In a bed tester, a 25 kg impactor falls on two vertical rods, 120 mm apart. The front rod runs in ball bushes and does all the guiding. This bush surrounds the rear rod and only keeps the impactor from turning.

- Rod: hardened and ground, 20 mm diameter. It slides up to 403 mm, at up to 2.8 m/s, and must not slow the fall.
- The rod may sit 0.1 mm out of line with the bush.
- Permitted rotation: 0.2° either way.
- Seat: a 24 mm H7 bore in an aluminium block, open at the lower face, where the bush goes in.
- A 14 mm cross hole for a latch enters this bore, centred 50 mm above the lower face. It must stay open.
- Dry indoor air with textile dust, no regular oiling. 20 needed yearly.

A second close guide would fight the front rod and brake the fall, so this bush must run loose. Its bore is 20.4 mm, and pressing it in closes that by up to 0.04 mm. At least 0.18 mm remains on each side, more than the 0.1 mm misalignment. Over the 120 mm between rods, 0.2 mm of side play lets the impactor turn only 0.1°.

Acetal slides dry on a ground rod and doesn't score it. At 20 a year the bush is turned and bored from rod, then parted off.

The outside is 24.04 mm for a light press fit, with a 0.5 mm chamfer at the end that enters first. The bush is 25 mm long. The latch hole begins 43 mm above the block's lower face, so 18 mm stays free below it. There is no flange, because the rod's light rubbing is the only force along the bush.

The part in CadQuery (millimetres):

```python
"""Drop bush."""

import cadquery as cq

DROP_D = 20
DROP_BUSH = 24
DROP_BUSH_L = 25
DROP_PLAY = 0.4
LEAD_IN = 0.5
TIGHT = 0.04

DROP_BUSH_LINE = [(DROP_BUSH / 2 - LEAD_IN, DROP_BUSH_L), ((DROP_BUSH + TIGHT) / 2, DROP_BUSH_L - LEAD_IN), ((DROP_BUSH + TIGHT) / 2, 0)]

bush = (
    cq.Workplane("XZ")
    .polyline([(0, DROP_BUSH_L), *DROP_BUSH_LINE, (0, 0)])
    .close()
    .revolve(360, (0, 0), (0, 1))
    .faces(">Z")
    .workplane(origin=(0, 0, DROP_BUSH_L))
    .hole(DROP_D + DROP_PLAY)
)

result = bush
```
